- Holds one end of the hinge pin of a robot's wheel arm, under the base plate.
- Datum: the plate's underside, straight above the pin and in the arm's middle plane.
- Pin: 10 mm, running sideways, 58 mm below the plate. The arm is 42 mm wide over its bush flanges.
- The plate has two M5 threads for this piece, 10 mm to its side of the datum, 19 mm ahead and behind.
- The pin's other end has its own support, so stay on this side of the middle plane.
- The floor is 100 mm below the plate; keep 25 mm clear.
- Loads: 500 N up or 450 N down, 300 N lengthwise, 100 N sideways; at a sill they can act together.
- Dust and wet floors. 800 a year.

A plain angle does this: 3 mm S235, laser-cut, bent once and zinc-plated against wet floors. The leg's inner face stands 21.3 mm from the middle plane, which leaves the arm 0.3 mm of play.

The foot turns inward over the arm, where the threads are, and ends 0.5 mm short of the middle plane. It is 50 mm long, so that both screws have metal round them. From there the leg narrows to a 12 mm radius round the pin. Its lowest point is 30 mm off the floor.

Sideways, 100 N at 52 mm from the bend gives 5.2 N m on 50 × 3 mm, or 69 MPa. Downward, 450 N acts 12.8 mm from the screws; over the 39 mm of foot left between their holes that is 98 MPa. S235 yields at 235 MPa; all loads together need a test.

The pin's hole is reamed after bending, from the foot as datum, so that two supports line up.

The part in build123d (millimetres):

```python
"""Pivot hanger."""

import math
from functools import cache
from build123d import *

PLATE_Z = 100
PIVOT_Z = 42
PIVOT_D = 10
PIVOT_BOSS = 12
HANGER_T, HANGER_IN, HANGER_W, HANGER_SCREWS = 3, 42.6, 50, [(10, -19), (10, 19)]  # two hangers stand foot to foot
HANGER_OUT = HANGER_IN + 2 * HANGER_T
CLEAR = {2: 2.4, 3: 3.4, 4: 4.5, 5: 5.5, 6: 6.6, 8: 9}
SIDES = (-1, 1)


def tan(degrees):
    return math.tan(math.radians(degrees))


def bent(plane, t, *points):
    """The section of a sheet t thick along a middle line, with inside radii of t."""
    line = [Vector(p) for p in points]
    ways = [(b - a).normalized() for a, b in zip(line, line[1:])]
    normals = [Vector(-w.Y, w.X) for w in ways]
    mitres = [normals[0], *((m + n) / (1 + m.dot(n)) for m, n in zip(normals, normals[1:])), normals[-1]]
    with BuildSketch(plane) as section:
        with BuildLine():
            for side in SIDES:
                at, *corners, end = (p + m * side * t / 2 for p, m in zip(line, mitres))
                for corner, a, b in zip(corners, ways, ways[1:]):
                    back = t * (1.5 - side * math.copysign(0.5, a.cross(b).Z)) * tan(a.get_angle(b) / 2)
                    Line(at, corner - a * back)
                    TangentArc(corner - a * back, at := corner + b * back, tangent=a)
                Line(at, end)
            for k in (0, -1):
                Line(line[k] - mitres[k] * t / 2, line[k] + mitres[k] * t / 2)
        make_face()
    return section.sketch


@cache
def make_pivot_hanger():
    """An angle under the plate that carries one end of the arm's pin. The origin lies on the floor, 100 mm straight below the datum; z points up."""
    foot, leg, shoulder = PLATE_Z - HANGER_T / 2, (HANGER_IN + HANGER_T) / 2, PLATE_Z - 5 * HANGER_T
    with BuildPart() as hanger:
        extrude(bent(Plane.XZ, HANGER_T, (0.5, foot), (leg, foot), (leg, 0)), amount=HANGER_W, both=True)
        with BuildSketch(Plane.YZ):
            right = [Vector(0, PIVOT_Z) + Vector(PIVOT_BOSS, 0).rotate(Axis.Z, -17), Vector(HANGER_W / 2, shoulder), Vector(HANGER_W / 2, PLATE_Z)]
            Polygon(*right, *(Vector(-p.X, p.Y) for p in reversed(right)), align=None)
            with Locations((0, PIVOT_Z)):
                Circle(PIVOT_BOSS)
                Circle(PIVOT_D / 2, mode=Mode.SUBTRACT)
        extrude(amount=HANGER_OUT, both=True, mode=Mode.INTERSECT)
        with Locations([(x, y, foot) for x, y in HANGER_SCREWS]):
            Hole(CLEAR[5] / 2, HANGER_T)
    return hanger.part


result = make_pivot_hanger()
```
